- Stiffens a box beam that carries a welding table's spindle in its middle and is driven in tilt from one end.
- Two per machine, one on each side of the spindle's bearing tube: 300 a year.
- The box: two upright webs, 10 mm thick, with 206 mm between them; a top plate 20 mm thick and a floor 10 mm thick, with 275 mm between them. Seams run along the inside corners.
- The bearing tube is 200 mm in diameter. The bulkhead's middle lies 120 mm from the tube's axis, square to the beam.
- The floor is fitted after the bulkheads and closes the box.
- Load: if the table jams, the drive twists the beam with up to 11.75 kN m. The bulkhead must keep the box's section square while that torque passes from tube to end.
- Indoors, with grinding dust about.

A thin-walled box carries torsion well only while its section stays square. A solid plate across it, close to where the tube brings in the torque, does that.

Shear flow round the box is 11.75 kN m / (2 x 216 x 290 mm²) = 94 N/mm. In 10 mm plate that is 9 MPa, so strength doesn't set the thickness. I use the same 10 mm S235 as the webs, which welds to them evenly.

The plate is 206 x 275 mm and fills the section. At 120 mm from the axis, its face stays 15 mm clear of the tube.

All four corners are cut off by 15 mm at 45°, so the plate passes over the seams in the box's corners. It is welded to the top and both webs while the box is open below. The lower edge only meets the floor, which comes later. Flat and without holes, it needs nothing but laser cutting.

The model, in FreeCAD:

```python
"""Cradle bulkhead. Braces the box beside the bearing tube; its corners clear the seams"""

import FreeCAD as App
import Part
from FreeCAD import Vector

CRADLE_TOP = 110
TOP_T = 20
CRADLE_BOTTOM = -195
TOP_UNDER = CRADLE_TOP - TOP_T
WEB_X = 108
WEB_T = 10
FLOOR_T = 10
BULKHEAD_COPE = 15
WEB_H = TOP_UNDER - CRADLE_BOTTOM - FLOOR_T

width = 2 * WEB_X - WEB_T
bulkhead = Part.makeBox(width, WEB_T, WEB_H, Vector(-width / 2, -WEB_T / 2, -WEB_H))
corners = [e for e in bulkhead.Edges if abs(e.Length - WEB_T) < 1e-6]
bulkhead = bulkhead.makeChamfer(BULKHEAD_COPE, corners)

result = bulkhead
Part.show(result)
```
